Two sheet-metal leaves of a folding grill wall turn on this piece. Datum: mid-length of the hinge.

- It passes through seven curled knuckles with 3.3 mm bores. One leaf has them at 15.3 to 45.7 and 131.3 to 164.7 mm on both sides of the datum; the other at 0 to 14.7 and 90.8 to 130.7 mm.
- Play on the diameter: 0.2 to 0.4 mm.
- It goes in from one end by hand, through knuckles that may be slightly out of line.
- The outermost knuckles will be squeezed onto it, which must not need access to its ends.
- Load: 16 N, shared by the knuckles. The leaves turn by about 170°.
- Up to 500 °C, damp storage.
- 60,000 a year.

With 3.3 mm bores and 0.2 to 0.4 mm of play, 3 mm wire fits, with 0.3 mm. The load of 16 N is spread over seven knuckles, so strength decides nothing. Stainless 430 stands the heat and the damp.

The pin is straightened and cut from coil to 342 mm. That is 6.3 mm past the outermost knuckles at each end, so the outermost knuckles sit wholly on full-diameter wire. Both ends have a 0.8 mm chamfer, which leads the pin from one knuckle into the next and lets it go in either way round.

There is no head and no groove. The knuckles are squeezed across the pin, and a head would only stop it from being pushed in with that end first.

The part in CadQuery (millimetres):

```python
"""Middle pin."""

import cadquery as cq

WIRE = 3  # diameter
PIN_POINT = 0.8  # leads a pin through its knuckles
MIDDLE_X = 171


def straight_wire(length, diameter):
    return cq.Workplane("YZ").circle(diameter / 2).extrude(length / 2, both=True)


half_length = MIDDLE_X

pin = straight_wire(2 * half_length, WIRE).faces("<X or >X").edges().chamfer(PIN_POINT)

result = pin
```
